On a winch, a carriage slides to and fro and lays the tether in even turns. A lead screw drives it, and a fixed rod beside the screw, the part to design, guides it and keeps it from turning.

- The rod spans two supports whose facing sides are 224 mm apart. One is 3 mm sheet with a 5.5 mm hole. The other is plastic, with a pocket 4 mm deep for the rod's end and a 5.5 mm hole through the 5 mm behind it.
- The carriage runs on two plastic plain bushes, chosen to suit the rod.
- A snagged tether pulls the carriage up with 80 N, midway between rod and screw. The rod must not bend by more than 0.5 mm, or the screw's nut jams.
- Open to spray and salt; no grease.

Yearly need: 20.

Stiffness decides the diameter. The rod takes half of the 80 N, and the worst place is mid-span. In aluminium an 8 mm rod would bend by 40 × 224³ / (48 × 70,000 × 201) = 0.67 mm, which is too much. At 10 mm it is 0.27 mm, with a stress of only 23 MPa.

The length is 228 mm: the 224 mm between the supports and the 4 mm pocket, which locates that end. The other end butts against the sheet, so the rod also sets the supports' distance.

Both ends are tapped M5, 16 mm deep, for one screw through each support. A 10 mm bar has ample wall round that thread.

Bright 6061 bar comes straight and to size, and needs only facing, chamfering and tapping in the lathe. Anodising gives a hard skin for the dry plastic bushes to run on, and keeps salt off.

The model, in FreeCAD:

```python
"""Guide rod."""

import FreeCAD as App
import Part
from FreeCAD import Vector

PITCH = {3: 0.5, 4: 0.7, 5: 0.8, 6: 1}
EDGE = 0.5  # chamfer on machined pieces
WIND_HALF = 112
ROD_D = 10
ROD_SOCKET = 4
ROD_THREAD = 16
ROD_L = 2 * WIND_HALF + ROD_SOCKET


def blind_thread(d, depth):
    """The room of a blind tapped hole under Z = 0, with its drilled run-out."""
    core, run_out = (d - PITCH[d]) / 2, depth + 3 * PITCH[d]
    down = Vector(0, 0, -1)
    thread = Part.makeCylinder(d / 2, depth, Vector(0, 0, 0), down)
    drill = Part.makeCylinder(core, run_out, Vector(0, 0, 0), down)
    tip = Part.makeCone(core, 0, 0.6 * core, Vector(0, 0, -run_out), down)
    return thread.multiFuse([drill, tip]).removeSplitter()


rod = Part.makeCylinder(ROD_D / 2, ROD_L, Vector(0, 0, -ROD_L / 2))
rod = rod.makeChamfer(EDGE, [e for e in rod.Edges if isinstance(e.Curve, Part.Circle)])

thread = blind_thread(5, ROD_THREAD)
top = thread.translated(Vector(0, 0, ROD_L / 2))
bottom = thread.mirror(Vector(0, 0, 0), Vector(0, 0, 1)).translated(Vector(0, 0, -ROD_L / 2))
rod = rod.cut(top).cut(bottom)

result = rod
Part.show(result)
```
